Behind the speaker grille of a desk voice companion, something must keep dust and lint off the diaphragm and still let speech through. The grille's 19 holes, each 1.4 mm across, lie within a 13 mm circle on the cover's flat inner face. Concentric with them is a round seat of 20.2 mm bore. A foam sealing ring, 20 mm outside and 14 mm inside, presses on the piece from behind, and the stack allows it 0.2 mm of thickness. Indoor use; 45,000 a year.

Woven polyester is open to sound and thin enough at 0.2 mm. A plain disc of 20 mm, die-cut, drops into the 20.2 mm seat and centres itself there with no mark to line up.

It reaches right out under the foam ring, so a band 3 mm wide is clamped all round. The adhesive stays in that band and clear of the 13 mm circle of holes. With no slits or tabs, dust has no way round the edge.

The part in build123d (millimetres):

```python
"""Dust mesh. Woven polyester, open to sound, with an adhesive edge"""

from build123d import *

SPEAKER_D = 20
MESH_T = 0.2
ON_FLOOR = (Align.CENTER, Align.CENTER, Align.MIN)

with BuildPart() as mesh:
    Cylinder(SPEAKER_D / 2, MESH_T, align=ON_FLOOR)

result = mesh.part
```
